- Job: behind a toy robot's smoked visor, let light out only in the shape of two eyes and hide the rest of the head.
- Datum: on the ears' axis, midway between the ears and 0.6 above the centre of the head; y backward, z up.
- Visor: a bowl whose inner face lies 3.5 under the head's skin, at y −41.1 in the middle. Its opening is about 100 × 49, and its rim is at y −14.5.
- Shared screws, 2.3 diameter, driven from behind: x ±10, z 34.5 and x ±17, z −27.5.
- Eyes: centres x ±22.7, z 2.2. Each is a ring 21 across and 2.7 wide, broken left and right by 3 mm gaps, with a dot of 4.6 inside, 2.1 toward the nose and 2.1 up, and one of 3, 2.6 outward and 3.2 down.
- Diffuser: plate face at y −31, with light pipes that fill the eye shapes; its 2.3 mm screws are at x 0, z 10.2 and −5.8.
- Loads: the clamping of these screws, and the push of small plugs on a board behind the diffuser. Indoors.
- 100,000 a year.

Light must not leak round the eyes, so the mask is a closed cup that follows the visor with 0.2 mm of room. Black ABS, injection moulded and drawn forward, stops the light in a 1.2 mm wall.

A flange of the same thickness lies behind the visor's rim. Its four ears share the visor's screws, so the mask needs none of its own. Inside corners between walls have coves of 0.6 mm; those at the roots of the screw bosses are sharp.

The eye windows are 0.15 mm larger all round than the pattern, to let the light pipes in. The gaps in each ring become bridges 2.7 mm wide, which hold the disc in the middle of the eye. Without them it would fall out. Two 4.6 mm bosses run back from the front wall to y −31 and take the diffuser's screws.

CAD program (FreeCAD, mm):

```python
"""Eye mask."""

import math
import FreeCAD as App
import Part
from FreeCAD import Vector

Y = Vector(0, 1, 0)
SIDES = (1, -1)  # the robot's left and right, along X
DRAFT = 0.7  # degrees, on bosses, ribs and bores
GAP = 0.15  # between mouldings that lie in one another
COVE = 0.6  # the radius of inside corners between walls
SCREW_D = 2.3
PILOT_D, CLEAR_D, BOSS_D = 1.85, 2.6, 4.6
HEAD_A, HEAD_B, HEAD_C, HEAD_DROP = 57.2, 44.6, 46.7, 0.6  # half width, depth and height; its middle under the ears
HEAD_FULL = 2.43  # 2 would be an ellipsoid
HEAD_PAST = 2  # each half's widest line lies so far past the seam, for draft
HEAD_WALL = 2
WINDOW = [(0, 29.8), (14, 29.5), (26, 28.3), (36, 25.3), (44, 19.8), (48.8, 11), (50.4, 0.5), (49.4, -8), (46.4, -14.3), (41.5, -18.1), (33, -19.4), (18, -19.2), (0, -19)]
VISOR_UNDER, VISOR_WALL, VISOR_LAP, VISOR_RIM = HEAD_WALL + 0.1, 1.4, 1.2, -14.5
MASK_UNDER, MASK_WALL = VISOR_UNDER + VISOR_WALL + 0.2, 1.2
VISOR_SCREWS = [(s * x, z) for x, z in ((10, 34.5), (17, -27.5)) for s in SIDES]
EYE_X, EYE_Z, EYE_R, EYE_BAND, EYE_SPLIT = 22.7, 2.2, 10.5, 2.7, 3
EYE_DOTS = [(-2.1, 2.1, 4.6), (2.6, -3.2, 3)]  # outward, up, diameter
DIFFUSER_Y = -31
BAFFLE_SCREWS = [(0, EYE_Z + s * 8) for s in SIDES]


def cos(degrees):
    return math.cos(math.radians(degrees))


def sin(degrees):
    return math.sin(math.radians(degrees))


def tan(degrees):
    return math.tan(math.radians(degrees))


def facing(y):
    """A placement at this y, seen from the front: its x and y are X and Z, and its normal points forward."""
    return App.Placement(Vector(0, y, 0), App.Rotation(Vector(1, 0, 0), 90))


def post(at, way, d, length, draft=DRAFT):
    """A round bar from this point, where it is d across; it narrows by the draft, and a negative one widens it."""
    return Part.makeCone(d / 2, d / 2 - length * tan(draft), length, at, way)


def pilot(at, way, deep):
    """The hole that a screw cuts its thread in, with its lead-in."""
    return post(at, way, PILOT_D, deep, 0.55).fuse(post(at, way, SCREW_D, 0.4, 35))


def loop(points, start=0):
    """A smooth closed wire through these points; its vertex lies at the point of index start."""
    curve = Part.BSplineCurve()
    curve.interpolate(Points=[Vector(*p) for p in points], PeriodicFlag=True, Parameters=[float(k) for k in range(len(points) + 1)])
    if start:
        curve.setOrigin(start + 1)
    return Part.Wire([curve.toShape()])


def both_sides(half):
    """A closed outline, clockwise from the top or anticlockwise from the bottom, from its +X half."""
    return half + [(-x, z) for x, z in half[::-1] if x]


def full(angle, power):
    """The point of a superellipse of radius 1 that lies in this direction."""
    r = (abs(cos(angle)) ** power + abs(sin(angle)) ** power) ** (-1 / power)
    return r * cos(angle), r * sin(angle)


def coved(solid, way, radius=COVE):
    """The solid with the rim of its farthest face this way rounded; cut out of a piece, it leaves round inside corners."""
    face = max(solid.Faces, key=lambda f: f.CenterOfMass.dot(way))
    return solid.makeFillet(radius, face.Edges)


def skull(inset=0.0):
    """The head's skin on the front, or a face so far under it, lofted from ear to ear."""
    a, b, c = HEAD_A - inset, HEAD_B + HEAD_PAST - inset, HEAD_C - inset
    ring = [full(k * 15, HEAD_FULL) for k in range(24)]
    rows = [full(6 + k * 12, HEAD_FULL) for k in range(15)]
    sections = [loop([(a * x, HEAD_PAST + b * r * u, c * r * v - HEAD_DROP) for u, v in ring]) for x, r in rows]
    return Part.makeLoft(sections, True, False, False, 8)


def window_ring(grow, y, start=0):
    points = both_sides(WINDOW)
    ring = []
    for k, (x, z) in enumerate(points):
        before, after = points[k - 1], points[(k + 1) % len(points)]
        way = Vector(before[1] - after[1], after[0] - before[0], 0).normalize()
        ring.append((x + grow * way.x, y, z + grow * way.y))
    return loop(ring, start)


def face_cup(under, grow, back):
    """What lies so far under the face and inside the window's outline, drafted, back to this y."""
    window = Part.makeLoft([window_ring(grow, back), window_ring(grow - 0.6, -HEAD_B - 4)], True, True)
    return skull(under).common(window).Solids[0]


def face_ears(y, thick):
    """Four screw ears round the rim of visor and mask, forward of this y"""
    ears = []
    r = 6.4 / 2
    for x, z in VISOR_SCREWS:
        middle = z - math.copysign(4, z)
        top, bottom = middle + 4, middle - 4
        slot = Part.Wire([
            Part.Arc(Vector(x + r, top, 0), Vector(x, top + r, 0), Vector(x - r, top, 0)).toShape(),
            Part.LineSegment(Vector(x - r, top, 0), Vector(x - r, bottom, 0)).toShape(),
            Part.Arc(Vector(x - r, bottom, 0), Vector(x, bottom - r, 0), Vector(x + r, bottom, 0)).toShape(),
            Part.LineSegment(Vector(x + r, bottom, 0), Vector(x + r, top, 0)).toShape(),
        ])
        ear = Part.Face(slot).extrude(Vector(0, 0, thick))
        ear = ear.cut(Part.makeCylinder(CLEAR_D / 2, thick, Vector(x, z, 0)))
        ears.append(ear.transformed(facing(y).toMatrix()))
    return ears


def eyes(grow, y, deep):
    """Both eyes: two arcs and two dots each, forward of this y."""
    pattern = []
    for s in SIDES:
        middle = Vector(s * EYE_X, EYE_Z, 0)
        split = EYE_SPLIT - 2 * grow
        arcs = Part.makeCylinder(EYE_R + grow, deep, middle)
        arcs = arcs.cut(Part.makeCylinder(EYE_R - EYE_BAND - grow, deep, middle))
        arcs = arcs.cut(Part.makeBox(3 * EYE_R, split, deep, middle - Vector(1.5 * EYE_R, split / 2, 0)))
        pattern += arcs.Solids
        for x, z, d in EYE_DOTS:
            pattern.append(Part.makeCylinder(d / 2 + grow, deep, middle + Vector(s * x, z, 0)))
    return [shape.transformed(facing(y).toMatrix()) for shape in pattern]


MASK_LAP = VISOR_LAP - VISOR_WALL - 0.2

bosses = [Vector(x, DIFFUSER_Y, z) for x, z in BAFFLE_SCREWS]
hollow = coved(face_cup(MASK_UNDER + MASK_WALL, MASK_LAP - MASK_WALL, VISOR_RIM + MASK_WALL + 1), -Y)
for at in bosses:
    hollow = hollow.cut(post(at, -Y, BOSS_D, 12, -DRAFT))

mask = coved(face_cup(MASK_UNDER, MASK_LAP, VISOR_RIM), -Y, COVE + MASK_WALL)
# The flange's outline starts under a screw ear
mask = mask.fuse(Part.Face(window_ring(VISOR_LAP, VISOR_RIM, 11)).extrude(Y * MASK_WALL))
# A cove at the flange's root
cove = [window_ring(MASK_LAP - 0.05 + COVE * (1 - sin(turn)), VISOR_RIM + 0.03 - COVE * (1 - cos(turn))) for turn in (0, 30, 60, 90)]
mask = mask.fuse(Part.makeLoft(cove, True, False, False, 8))
mask = mask.fuse(face_ears(VISOR_RIM + MASK_WALL, MASK_WALL)).removeSplitter()
mask = mask.cut(hollow)
for at in bosses:
    mask = mask.cut(pilot(at, -Y, 7.5))
for shape in eyes(GAP, DIFFUSER_Y + 2, 20):
    mask = mask.cut(shape)

result = mask
Part.show(result)
```
